Nine thousand of these idler gears a year carry torque from a sun to a fixed ring in a greased servo reducer, where backlash must stay small without binding. The sun has 12 teeth of module 0.6 at 20°, shifted +0.35 and cut 0.012 mm thin, 19.8 mm from this gear's axis; the ring has 120 teeth, its shift matched to unaltered centres and its gaps cut 0.018 mm over size, and both are at least 14.5 mm long. The gear turns at 606 rpm on a 10 x 13 x 13 needle cage, between hardened washers 14.2 mm apart, with its neighbours' axes 34.3 mm away, and takes up to 354 N at each mesh in either direction.

Sun and ring leave one tooth count: (120 - 12) / 2 = 54. The centre distance is the unshifted one, so the sun's +0.35 asks -0.35 here. The tips then measure 33.2 mm and pass the next planet with 1.1 mm to spare.

At 354 N the sun's small teeth press these flanks at about 1,000 MPa, and the needles run directly in the bore. Both need a hard surface over a tough core, so the gear is hobbed from 16MnCr5, case-hardened, then ground in the bore and on its faces.

- Width is 14 mm, which leaves 0.2 mm between the washers.
- The bore is 13.01 mm, 0.01 over the needle cage.
- The teeth are cut 0.012 mm thin. That leaves 0.024 mm free at the sun and 0.030 mm at the ring, enough for flanks that are not finished after hardening.
- Tooth ends are chamfered 0.4 mm, so the gear enters its meshes without catching.

The model, in build123d:

```python
"""Planet."""

import math
from build123d import *

EDGE = 0.3
NEEDLE_CAGE = (10, 13, 13)  # K10x13x13
MODULE = 0.6
PRESSURE_ANGLE = 20
SHIFT = 0.35
THINNING = 0.012
TOOTH_LEAD = 0.4
PLANET_TEETH = 54
PLANET_WIDTH = 14
NEEDLE_PLAY = 0.01


def polar(radius, angle):
    return radius * math.cos(math.radians(angle)), radius * math.sin(math.radians(angle))


def stepped(z, *steps):
    """An outline from z on, through steps of (diameter, end z, chamfer at its start, chamfer at its end)."""
    corners = []
    for d, end, first, last in steps:
        corners += [(d, z, first), (d, end, last)]
        z = end
    return corners


PLANET_TIP = MODULE * (PLANET_TEETH + 2 - 2 * SHIFT)
PLANET_INSIDE = stepped(0, (NEEDLE_CAGE[1] + NEEDLE_PLAY, PLANET_WIDTH, EDGE, EDGE))


def chamfered(corners):
    """The corners of a closed outline, each broken one replaced by two."""
    points = []
    for before, (d, z, *size), after in zip([corners[-1], *corners], corners, [*corners[1:], corners[0]]):
        if not any(size):
            points.append((d, z))
            continue
        for other in (before, after):
            share = abs(size[0]) / math.hypot((other[0] - d) / 2, other[1] - z)
            points.append((d + (other[0] - d) * share, z + (other[1] - z) * share))
    return points


def closed(outside, inside=None):
    return chamfered([*outside, *(inside[::-1] if inside else [(0, outside[-1][1]), (0, outside[0][1])])])


def half_section(outside, inside=None):
    rounded = [corner for corner in outside if sum(corner[2:]) < 0]
    with BuildSketch(Plane.XZ) as section:
        Polygon(*[(d / 2, z) for d, z in closed([corner[:2] if corner in rounded else corner for corner in outside], inside)], align=None)
        for d, z, radius in rounded:
            fillet(section.vertices().sort_by_distance((d / 2, z))[0], -radius)
    return section.sketch


def bore_section(inside):
    """What a bore takes out of a piece that isn't round outside."""
    mouth = max(corner[0] for corner in inside) + 4
    ends = [(mouth, inside[0][1]), (mouth, inside[-1][1])]
    return half_section(closed(ends, inside)[:1:-1])


def tooth_flank(teeth, shift, thinning, root, tip):
    """(radius, half angle) of an involute tooth from root to tip."""
    angle = math.radians(PRESSURE_ANGLE)
    base = MODULE * teeth / 2 * math.cos(angle)
    at_base = (math.pi / 2 + 2 * shift * math.tan(angle) - thinning / MODULE) / teeth + math.tan(angle) - angle
    first, last = (math.sqrt(max((d / 2 / base) ** 2 - 1, 0)) for d in (root, tip))
    rolls = [math.sqrt(first ** 2 + (last ** 2 - first ** 2) * k / 5) for k in range(6)]
    return [(base * math.hypot(1, roll), math.degrees(at_base - roll + math.atan(roll))) for roll in rolls]


def gear_outline(teeth, shift, thinning, root, tip, turn=0):
    flank, step, edges = tooth_flank(teeth, shift, thinning, root, tip), 360 / teeth, []
    foot = flank[0][1]
    for middle in (turn + k * step for k in range(teeth)):
        rise, fall = ([polar(radius, middle + side * half) for radius, half in flank] for side in (-1, 1))
        edges += [Edge.make_spline([Vector(point) for point in side]) for side in (rise, fall)]
        edges.append(Edge.make_three_point_arc(rise[-1], polar(tip / 2, middle), fall[-1]))
        edges.append(Edge.make_three_point_arc(*(polar(root / 2, middle + angle) for angle in (foot, step / 2, step - foot))))
        if flank[0][0] > root / 2 + 0.01:
            edges += [Edge.make_line(polar(root / 2, middle - foot), rise[0]), Edge.make_line(polar(root / 2, middle + foot), fall[0])]
    return Face(Wire(edges))


PLANET_GEAR = (PLANET_TEETH, -SHIFT, THINNING, PLANET_TIP - 4.5 * MODULE, PLANET_TIP)


def tooth_lead(tip, z, size, way, outward=1):
    """The section that a chamfer takes off the tooth ends at z; the teeth run from there along way, and point outward (1) or inward (-1)."""
    return half_section([(tip - 2 * outward * (size + 0.5), z - way * 0.5), (tip + outward, z - way * 0.5)], [(tip + outward, z + way * (size + 0.5))])


with BuildPart() as planet:
    extrude(gear_outline(*PLANET_GEAR), amount=PLANET_WIDTH, dir=(0, 0, 1))
    for z, way in ((0, 1), (PLANET_WIDTH, -1)):
        revolve(tooth_lead(PLANET_TIP, z, TOOTH_LEAD, way), mode=Mode.SUBTRACT)
    revolve(bore_section(PLANET_INSIDE), mode=Mode.SUBTRACT)

result = planet.part
```
